Design the roller of a small caster that carries the front of a radio-controlled toy. It turns on a fixed steel pin of 2 mm, whose axis is 4.75 mm above the floor, in a fork slot that is 5.3 mm wide at that height. It bears up to 7 N and rolls at up to 0.9 m/s on hard indoor floors, with dust and hair about, while the caster often swings round under load. The maker needs 50,000 a year.

The axis height fixes the diameter at 9.5 mm. At 0.9 m/s that means 0.9 / 0.00475 = 190 rad/s, or 1,800 rpm, so the bore has to run on plain steel without a bearing. The pressure is only 7 / (2 x 4.6) = 0.8 MPa, but the bore slides on the pin at 190 x 0.001 = 0.19 m/s, and 0.76 x 0.19 = 0.14 MPa m/s is more than the 0.1 or so that plain acetal bears for long on dry steel. So the roller must be moulded in acetal with 20% PTFE, which bears over twice as much.

The bore is 2.2 mm, 0.2 over the pin, so a little dust doesn't jam it. A width of 4.6 mm leaves about 0.3 mm on each side in the slot.

The rim is not a plain cylinder. It falls from 9.5 mm in the middle to 8.9 at the sides, with rounded edges. The roller then touches the floor on a narrow band and scrubs less when the caster swings. The same slope lets it leave a mould that parts at its middle.

The part in FreeCAD (millimetres):

```python
"""Caster roller, drawn about z with the middle of its width on z = 0; in the toy this axis lies level."""

import FreeCAD as App
import Part
from FreeCAD import Vector

PIN_FREE = 2.2
ROLLER_D = 9.5

lower = Part.makeCone(ROLLER_D / 2 - 0.3, ROLLER_D / 2, 2.3, Vector(0, 0, -2.3))
upper = Part.makeCone(ROLLER_D / 2, ROLLER_D / 2 - 0.3, 2.3)
roller = lower.fuse(upper)

rims = [e for e in roller.Edges if abs(abs(e.CenterOfMass.z) - 2.3) < 1e-4]
roller = roller.makeFillet(1, rims)

roller = roller.cut(Part.makeCylinder(PIN_FREE / 2, 6.6, Vector(0, 0, -3.3)))

result = roller
Part.show(result)
```
